The front half of a toy puppy's head has to meet the skull in an upright seam about 96 mm wide, carry eyes, nose and jaw, and survive an 850 mm drop and a 70 N pull at the nose. From the neck's axis in that seam, and from a zero 2 mm below the head's underside, the skull's four wells for 2.6 mm screws lie at x = ±25, z = 96.5 and x = ±38, z = 41 mm; the eyes are 25 mm domes with 28 mm flanges at x = ±24.5, 29 mm forward and 81.5 mm up, looking 38 degrees outward and 22 up. The nose sits 57 mm forward and 73 mm up, the jaw's two lugs take 2.2 mm screws at x = ±29, z = 26.3, 11 mm forward, and a neck tube with an 18 mm hexagon is clamped between both halves. A crown is glued on top, across the seam, and its two 3.9 mm pegs stand in the seam at x = ±8 mm; 100,000 a year.

An eye that comes out is a choking hazard, so the eyes go in from behind: each opening is 25.2 mm wide, and a 28 mm flange can't follow through it. Its seat lies 2.8 mm under the surface.

I mould the shell in ABS, 2 mm thick, and draw it straight forward. The eyes look 38 degrees aside, which would normally call for slides. Instead the surface round each eye flares toward the muzzle, and the mould's halves shut off on a slant in the openings.

A lip 1.2 mm high and 0.95 mm thick runs along the seam and locates the skull, so the screws only clamp. Their bosses are 5.5 mm across with 2.1 mm pilot holes, and run forward to the wall; the holes stop under the skin, so the face shows no screws. Smaller bosses, 4.6 mm, take the jaw. Half a hexagonal socket grips the neck tube and makes the head turn with it.

The model, in FreeCAD:

```python
"""Face shell."""

from math import cos, exp, hypot, pi, radians, sin, sqrt, tan

import FreeCAD as App
import Part
from FreeCAD import Vector

WALL = 2  # of all shells
ROUND = WALL / 2
DRAFT = 0.6  # degrees, on bosses and ribs
SLOPE = tan(radians(DRAFT))
LIP_H, LIP_LAND, LIP_PLAY = 1.2, 0.95, 0.1  # the stepped lip of each seam
BOSS_D = 5.5
PILOT_D = 2.1
SMALL_BOSS_D = 4.6
SMALL_PILOT_D = 1.75
FAR = 90  # past the far wall of any shell
NECK_R = 27.5
CRANIUM_Z, CRANIUM_W, CRANIUM_FRONT, CRANIUM_BACK, CRANIUM_DOWN, CRANIUM_UP = 59.5, 48, 42.5, 52.5, 53, 49.5
MUZZLE_Z, MUZZLE_W, MUZZLE_L, MUZZLE_DOWN, MUZZLE_UP, MUZZLE_BLEND = 60, 41, 65, 27.5, 20, 14
EYE_AT, EYE_OUT, EYE_UP, EYE_D, EYE_SOCKET = Vector(24.5, -29, 81.5), 38, 22, 25, 19
EYE_WAY = Vector(sin(radians(EYE_OUT)) * cos(radians(EYE_UP)), -cos(radians(EYE_OUT)) * cos(radians(EYE_UP)), sin(radians(EYE_UP)))
SIDES = (1, -1)


def egg(offset, low, high, across, along):
    """A rounded body with the half sizes low and high on each axis; across and along say how full it is (2: an ellipse)."""
    a, b, c = (abs(v / (m if v < 0 else p)) for v, m, p in zip(offset, low, high))
    return (1 - 1 / (((a**across + b**across) ** (along / across) + c**along) ** (1 / along) + 1e-9)) * (hypot(*offset) + 1e-9)


def blend(a, b, reach):
    """Two bodies run into each other with a fillet."""
    return min(a, b) - (max(reach - abs(a - b), 0) / reach) ** 3 * reach / 6


def head_form(x, y, z):
    x, up = abs(x), z - CRANIUM_Z
    front, back = CRANIUM_FRONT + 0.2 * up + 0.003 * up * up, CRANIUM_BACK - 0.14 * up  # the brow stands forward
    cranium = egg((x, y, up), (CRANIUM_W, front, CRANIUM_DOWN), (CRANIUM_W, back, CRANIUM_UP), 2.45 if y < 0 else 2, 2.35 if up < 0 else 2.05)
    muzzle = egg((x, z - MUZZLE_Z, y), (MUZZLE_W, MUZZLE_DOWN, MUZZLE_L), (MUZZLE_W, MUZZLE_UP, 20), 2.25, 2.8)
    skin = blend(cranium, muzzle, MUZZLE_BLEND) + 2.1 * exp(-(((x - 22) / 10) ** 2 + ((y + 44) / 17) ** 2 + ((z - 72) / 12) ** 2))  # the cheek dips in front of the eye
    off = [a - b for a, b in zip((x, y, z), EYE_SEAT[0])]
    flat = sum(a * b for a, b in zip(off, EYE_SEAT[1]))  # round each eye the face flattens into a socket
    return skin + (flat - skin) * exp(-((hypot(*off) / EYE_SOCKET) ** 3))


EYE_SEAT = tuple(EYE_AT), tuple(EYE_WAY)


def reach(form, start, way, depth=0):
    """How far it is from a point inside to the skin, or to a depth under it."""
    (x, y, z), (u, v, w), low, high = start, way, 0, FAR
    for _ in range(19):
        t = (low + high) / 2
        low, high = (t, high) if form(x + u * t, y + v * t, z + w * t) < -depth else (low, t)
    return low


def skin_point(form, start, way):
    """Where a ray from inside meets the skin, and the normal there."""
    point = start + way * reach(form, start, way)
    x, y, z = point
    normal = Vector(*(form(x + a, y + b, z + c) - form(x - a, y - b, z - c) for a, b, c in ((0.7, 0, 0), (0, 0.7, 0), (0, 0, 0.7))))
    normal.normalize()
    return point, normal


def ring(form, centre, axis, first, opening, count, crowd=0):
    """Points round an axis, on rays that open from it by an angle; crowd packs them closer toward the first."""
    turns = [2 * pi * k / count for k in range(count)]
    ways = [first * cos(t - crowd * sin(t)) + axis.cross(first) * sin(t - crowd * sin(t)) for t in turns]
    return [skin_point(form, centre, axis * cos(radians(opening)) + way * sin(radians(opening))) for way in ways]


# The rings of the skin from end to end
RINGS = [ring(head_form, Vector(0, -3, MUZZLE_Z), Vector(0, 0, 1), Vector(0, -1, 0), 3 + 4.6 * k, 52, 0.35) for k in range(38)]


def spline(points, first, last):
    """A cubic curve that passes the points at even parameters, with the given rates at its ends."""
    n = len(points) - 1
    shares, parts = [0], [first]
    for k in range(1, n):
        shares.append(1 / (4 - shares[-1]))
        parts.append(((points[k + 1] - points[k - 1]) * 3 - parts[-1]) * shares[-1])
    rates = [last]
    for k in range(n - 1, -1, -1):
        rates = [parts[k] - rates[0] * shares[k]] + rates
    poles = [points[0], points[0] + rates[0] * (1 / 3)]
    poles += [points[k] * 2 - points[k + 1] + (rates[k] * 2 + rates[k + 1]) * (1 / 3) for k in range(1, n)]
    poles += [points[n] - rates[n] * (1 / 3), points[n]]
    curve = Part.BSplineCurve()
    curve.buildFromPolesMultsKnots(poles, [4] + [1] * (n - 1) + [4], [float(k) for k in range(n + 1)], False, 3)
    return curve


def fair(points):
    """A smooth closed outline through an even number of points, in two halves; unlike rates at their ends keep a loft from twisting."""
    n = len(points) // 2
    rate = lambda p, k: (p[k + 1] - p[k - 1]) * (2 / 3) - (p[k + 2] - p[k - 2]) * (1 / 12)
    return Part.Wire([spline(p[: n + 1], rate(p, 0), rate(p, n) * 1.002).toShape() for p in (points, points[n:] + points[:n])])


def skin(depth=0):
    """The solid that lies at a depth under a skin: two lofted sides, closed by a small flat at each end."""
    loops = [[point - normal * depth for point, normal in loop] for loop in RINGS]
    for k in (0, -1):
        level = sum(p.z for p in loops[k]) / len(loops[k])
        loops[k] = [Vector(p.x, p.y, level) for p in loops[k]]
    return Part.makeLoft([fair(loop) for loop in loops], True, False, False, 8)


def polar(r, angle, centre=(0, 0)):
    return centre[0] + r * cos(radians(angle)), centre[1] + r * sin(radians(angle))


def frame(origin, x_dir, z_dir):
    """The placement of a plane with that normal and x axis."""
    return App.Placement(origin, App.Rotation(x_dir, z_dir.cross(x_dir), z_dir, "ZXY"))


def shift(plane, x, y, z):
    """The plane moved along its own axes."""
    return plane * App.Placement(Vector(x, y, z), App.Rotation())


def normal_of(plane):
    return plane.Rotation.multVec(Vector(0, 0, 1))


def post(plane, at, d, length, grow=1):
    """A drafted round post, d across on the plane; it thickens along its length, or thins if grow is negative."""
    cone = Part.makeCone(d / 2, d / 2 + grow * SLOPE * length, length)
    return cone.transformed(shift(plane, *at, 0).toMatrix())


def bar(plane, at, size, length, grow=1, angle=0):
    """A drafted rib or pocket of that size on the plane, like a post."""
    wires = []
    for h, more in [(0, 0), (length, 2 * grow * SLOPE * abs(length))]:
        x, y = (size[0] + more) / 2, (size[1] + more) / 2
        place = plane * App.Placement(Vector(*at, h), App.Rotation(Vector(0, 0, 1), angle))
        corners = [place.multVec(Vector(u, v, 0)) for u, v in ((-x, -y), (x, -y), (x, y), (-x, y))]
        wires.append(Part.makePolygon(corners + corners[:1]))
    return Part.makeLoft(wires, True, True)


def turned(points, plane):
    """A profile of (radius, height) turned about the plane's normal."""
    corners = [Vector(r, 0, h) for r, h in points]
    profile = Part.Face(Part.makePolygon(corners + corners[:1]))
    return profile.revolve(Vector(0, 0, 0), Vector(0, 0, 1), 360).transformed(plane.toMatrix())


def hexagon(flats, low, high):
    """A hexagon bar with a corner on the x axis."""
    corners = [Vector(*polar(flats / sqrt(3), 60 * k), low) for k in range(6)]
    return Part.Face(Part.makePolygon(corners + corners[:1])).extrude(Vector(0, 0, high - low))


def oval(plane, half_x, half_y, full):
    """A closed curve between an ellipse (2) and a rounded box."""
    spots = []
    for k in range(24):
        u, v = polar(1, 15 * k)
        size = (abs(u) ** full + abs(v) ** full) ** (1 / full)
        spots.append(plane.multVec(Vector(u / size * half_x, v / size * half_y, 0)))
    return fair(spots)


def slab(plane, low, high, size=250):
    return Part.makeBox(size, size, high - low, Vector(-size / 2, -size / 2, low)).transformed(plane.toMatrix())


SEAM = frame(Vector(0, 0, 0), Vector(1, 0, 0), Vector(0, -1, 0))


def seam_outline(depth):
    """A skin's outline in its seam, at a depth under the surface."""
    sheet = Part.makePlane(250, 250, Vector(-125, -125, 0)).transformed(SEAM.toMatrix())
    return skin(depth).common(sheet).Faces[0]


def beyond_seam():
    """All that belongs to the other half shell. The face keeps a lip."""
    high = Vector(0, LIP_H, 0)
    lip = seam_outline(LIP_LAND + LIP_PLAY).extrude(high)
    lip = lip.cut(seam_outline(WALL + 0.2).extrude(high))  # ribs and bosses end in the seam
    return slab(SEAM, -FAR, 0).cut(lip)


def pilot_hole(plane, at, d, depth):
    """A cored hole for a tapping screw; it has its size 3 mm in."""
    return post(plane, at, d + 6 * SLOPE, depth, grow=-1)


def screw_boss(plane, at, form, d=BOSS_D, pilot=PILOT_D):
    """A boss from the plane to the wall in front of it, and its pilot hole, which ends under the skin."""
    rim = [plane.multVec(Vector(*polar(pilot / 2, 45 * k, at), 0)) for k in range(8)]
    depth = min(9.5 * pilot, *(reach(form, p, normal_of(plane), 1.6) for p in rim))
    return post(plane, at, d, FAR / 2), pilot_hole(plane, at, pilot, depth)


HEAD_FLOOR = 2
NECK_HEX = 18
HEAD_SCREWS = [(s * x, z) for x, z in ((25, 96.5), (38, 41)) for s in SIDES]
EYE_SEAT_Z = -2.8
EYE_FLANGE_D = 28
NOSE = frame(Vector(0, -57.4, 72.6), Vector(1, 0, 0), Vector(0, -cos(radians(55)), sin(radians(55))))
NOSE_PEG = 4.4  # square
JAW = App.Placement(Vector(0, -9, 30.3), App.Rotation(Vector(1, 0, 0), 14))  # the plane of the lower lip
JAW_ROWS = [(0, 24.5, 47), (-2, 24.2, 46.5), (-5, 23.4, 44), (-9, 21.4, 39), (-13, 18, 32), (-16.5, 13, 23), (-19, 6, 11)]  # depth, half width, length
JAW_SCREWS = [(29, 26.3), (-29, 26.3)]
JAW_EAR_Y = -11
CROWN_PEGS = [(8, 0), (-8, 0)]
CHEEK_SPOT = frame(Vector(40, 0, 25.5), Vector(0, 1, 0), Vector(cos(radians(33)), 0, -sin(radians(33))))


def eye_plane(side):
    """Its x axis points the way in which the iris is set off."""
    normal, gaze = Vector(side * EYE_WAY.x, EYE_WAY.y, EYE_WAY.z), Vector(-0.55 * side, -0.4, -0.8)
    return frame(Vector(side * EYE_AT.x, EYE_AT.y, EYE_AT.z), gaze - normal * gaze.dot(normal), normal)


def head_neck(depth):
    """The stub under the head; its floor rises from the seam, for draft."""
    stub = Part.makeCylinder(NECK_R - depth, 39, Vector(0, 0, -5)).rotated(Vector(0, 0, 0), Vector(0, 0, 1), 90)
    floor = frame(Vector(0, 0, HEAD_FLOOR + depth), Vector(1, 0, 0), Vector(0, -SLOPE, -1))
    return stub.cut(slab(floor, 0, FAR))


def neck_socket():
    return hexagon(NECK_HEX + 0.2, 0, HEAD_FLOOR + 4)


def head_openings():
    """Holes in the seam of face and skull."""
    return [neck_socket()] + [Part.makeCylinder(4.1 / 2, 15, Vector(*at, 100)) for at in CROWN_PEGS]


def head_shell(solids):
    shell = skin().fuse(head_neck(0))
    rim = [e for e in shell.Edges if all(abs(hypot(v.X, v.Y) - NECK_R) < 0.05 and v.Z > HEAD_FLOOR + 1 for v in e.Vertexes)]
    shell = shell.makeFillet(ROUND, rim)

    spot = Part.makeSphere(15).transformed(shift(CHEEK_SPOT, 0, 0, -13.3).toMatrix())
    spot = spot.common(Part.makeCylinder(7.5, 6, Vector(0, 0, -3)).transformed(CHEEK_SPOT.toMatrix()))
    shell = shell.fuse([spot, spot.mirror(Vector(0, 0, 0), Vector(1, 0, 0))])

    stub = head_neck(WALL)
    stub = stub.makeFillet(ROUND, [e for e in stub.Edges if e.CenterOfMass.z < HEAD_FLOOR + WALL + 1])
    room = skin(WALL).fuse(stub).cut(solids).fuse(beyond_seam())
    return shell.cut(room).cut(head_openings())


def eye_flare(side, r, low, h=25):
    """Widens from a circle round the eye, most of all toward the muzzle, so that the mould can draw straight forward."""
    eye = eye_plane(side)
    normal = normal_of(eye)
    plane = frame(shift(eye, 0, 0, low).Base, normal * normal.y - Vector(0, 1, 0), normal)
    return Part.makeLoft([oval(plane, r, r, 2), oval(shift(plane, 0.47 * h, 0, h), r + 0.55 * h, r + 0.15 * h, 2)], True, True)


def eye_hole(side):
    r = EYE_D / 2 + 0.1
    return turned([(0, EYE_SEAT_Z), (r, EYE_SEAT_Z), (r + 0.05, -0.7), (r + 0.8, 0), (r + 0.8, 0.5), (0, 0.5)], eye_plane(side))


def nose_hole():
    peg = bar(NOSE, (0, 0), (NOSE_PEG + 0.1, NOSE_PEG + 0.1), -3.5, grow=0)
    return turned([(0, 0), (8, 0), (14, 1.2), (15, 20), (0, 20)], NOSE).fuse(peg)


def bowl(rows, full=2.6):
    return Part.makeLoft([oval(shift(JAW, 0, 0, z), w, length, full) for z, w, length in rows], True, False, False, 8)


def mouth():
    """The face's window for the jaw."""
    rows = [(z + 0.15 * (1 if k == 0 else -1), w + 0.15, length + 0.15) for k, (z, w, length) in enumerate(JAW_ROWS)]
    return bowl(rows).cut(slab(SEAM, -FAR, -JAW_EAR_Y + 3))


r = EYE_FLANGE_D / 2 + 0.3
bosses = [screw_boss(SEAM, at, head_form) for at in HEAD_SCREWS]
bosses += [screw_boss(shift(SEAM, 0, 0, -JAW_EAR_Y), at, head_form, SMALL_BOSS_D, SMALL_PILOT_D) for at in JAW_SCREWS]
pads = [eye_flare(s, r + 0.8, EYE_SEAT_Z) for s in SIDES]
pads += [bar(SEAM, polar(2.6, 90 - 36 * s, at), (3, 4.4), 25, angle=90 - 36 * s) for s, at in zip(SIDES, HEAD_SCREWS)]
seats = [turned([(0, EYE_SEAT_Z), (r - 0.1, EYE_SEAT_Z), (r + 1.5, EYE_SEAT_Z - 1.5), (0, EYE_SEAT_Z - 1.5)], eye_plane(s)) for s in SIDES]

face = head_shell([boss for boss, _ in bosses] + pads + [turned([(0, -2.4), (6, -2.4), (14, -0.8), (14, 3), (0, 3)], NOSE)])
face = face.cut([pilot for _, pilot in bosses] + [eye_hole(1), eye_hole(-1), nose_hole(), mouth()])
face = face.cut(seats + [eye_flare(s, EYE_D / 2 + 1, 0) for s in SIDES])

result = face.removeSplitter()
Part.show(result)
```
